This tube is the middle of an electric rod actuator's body. It joins two housings, and a nut carrier slides inside it. 3,000 are needed a year.

- Each housing has a 55 mm socket, 10 mm deep. The sockets' mouths are 155.5 mm apart.
- Tie bars inside clamp the tube endwise with 3,000 N.
- The carrier's plastic ring, 51.8 mm across, needs 0.2 mm of play along the whole length.
- Four M3 set screws at each end, at 0, 90, 180 and 270 degrees, 5.5 mm from the tube's end, must stop it turning.
- An M5 breather enters 5.5 mm from the front end, at -30 degrees.
- A 6 mm grease nipple must be reachable from outside 42.5 mm from the front end, at 0 degrees, through a port that takes a 7 mm snap-in plug.
- Two mounting bands grip the outside, which stays visible.
- Indoors, greased inside.

The sockets fix the length at 155.5 + 2 x 10 = 175.5 mm, and the outside at 54.96 mm so that it slips into 55. The ring fixes the bore at 52 mm. That leaves a wall of 1.48 mm: 249 mm² of section, which 3,000 N loads with only 12 MPa.

Stainless 304 needs no coating, either on the visible outside or on the running bore. The tube is turned and bored from hollow bar, because so thin a wall from solid would be mostly chips. It is then ground outside, honed inside and polished.

The set screws get 2 mm holes countersunk to 3.5 mm, so their points seat in a cone and lock the tube against turning. The breather passes a 5.5 mm hole, so it threads into the housing only. The grease port is 7 mm. All four end edges have 0.5 mm chamfers, which lead the tube into its sockets and the ring into the bore.

The model, in FreeCAD:

```python
"""Body tube."""

import FreeCAD as App
import Part
from FreeCAD import Vector

OVERTRAVEL = 2.5
LEAD_IN, EDGE = 0.5, 0.3  # chamfers at seats and at plain edges
SLIP = 0.04  # play of a spigot, taken off the shaft
CLEAR = {2.5: 2.9, 3: 3.4, 4: 4.5, 5: 5.5}  # ISO 273 medium
TUBE_D, TUBE_FREE = 55, 155.5
TUBE_BORE, TUBE_SEAT = 52, 10  # honed to H8
TUBE_L = TUBE_FREE + 2 * TUBE_SEAT
TUBE_SCREWS = 4
TUBE_SCREW_IN = 4.5
TUBE_SCREW_L, TUBE_HOLE_D, TUBE_DIMPLE_D = 3, 2, 3.5  # the set screws end flush in the housing's 2.5 mm wall; they seat in dimples in the tube and carry no thrust
TUBE_HOLE_AT = TUBE_SEAT - TUBE_SCREW_IN
GREASE_PORT_D = 7
BREATHER = 5
BREATHER_ANGLE = -30
BREATHER_L = 4
FRONT_L = 39
FRONT_FLOOR = FRONT_L - TUBE_SEAT
BUMPER_T = 3
NIPPLE_AT = 37
X_TUBE = FRONT_FLOOR
X_GREASE = X_TUBE + BUMPER_T + OVERTRAVEL + NIPPLE_AT


def section(outline):
    """The half section inside an outline, to be revolved about Z."""
    points = [Vector(d / 2, 0, z) for d, z in outline]
    return Part.Face(Part.makePolygon(points + points[:1]))


def sleeve(outside, inside, length, edge=EDGE):
    """The half section of a plain sleeve with its four edges broken."""
    return section([
        (inside, edge), (inside + 2 * edge, 0),
        (outside - 2 * edge, 0), (outside, edge),
        (outside, length - edge), (outside - 2 * edge, length),
        (inside + 2 * edge, length), (inside, length - edge),
    ])


def radial(d, z, count, start=0):
    """Places round a barrel, each with its Z pointing outward."""
    outward = App.Placement(Vector(d / 2, 0, z), App.Rotation(Vector(0, 1, 0), 90))
    return [App.Placement(Vector(), App.Rotation(Vector(0, 0, 1), start + 360 * k / count)) * outward for k in range(count)]


def hole(d, depth):
    """A drill of the given depth, going down from the origin."""
    return Part.makeCylinder(d / 2, depth, Vector(), Vector(0, 0, -1))


# the 90 degree dimple runs on 1 mm above the tube's surface
dimple = Part.makeCone(TUBE_DIMPLE_D / 2 + 1, TUBE_HOLE_D / 2, (TUBE_DIMPLE_D - TUBE_HOLE_D) / 2 + 1, Vector(0, 0, 1), Vector(0, 0, -1))
screw_hole = hole(TUBE_HOLE_D, TUBE_SCREW_L).fuse(dimple)
breather_hole = hole(CLEAR[BREATHER], BREATHER_L)
grease_port = hole(GREASE_PORT_D, BREATHER_L)

tube = sleeve(TUBE_D - SLIP, TUBE_BORE, TUBE_L, LEAD_IN).revolve(Vector(), Vector(0, 0, 1), 360)
for z in (TUBE_HOLE_AT, TUBE_L - TUBE_HOLE_AT):
    for place in radial(TUBE_D - SLIP, z, TUBE_SCREWS):
        tube = tube.cut(screw_hole.transformed(place.toMatrix()))
for place in radial(TUBE_D, TUBE_HOLE_AT, 1, BREATHER_ANGLE):
    tube = tube.cut(breather_hole.transformed(place.toMatrix()))
for place in radial(TUBE_D, X_GREASE - X_TUBE, 1):
    tube = tube.cut(grease_port.transformed(place.toMatrix()))

result = tube.removeSplitter()
Part.show(result)
```
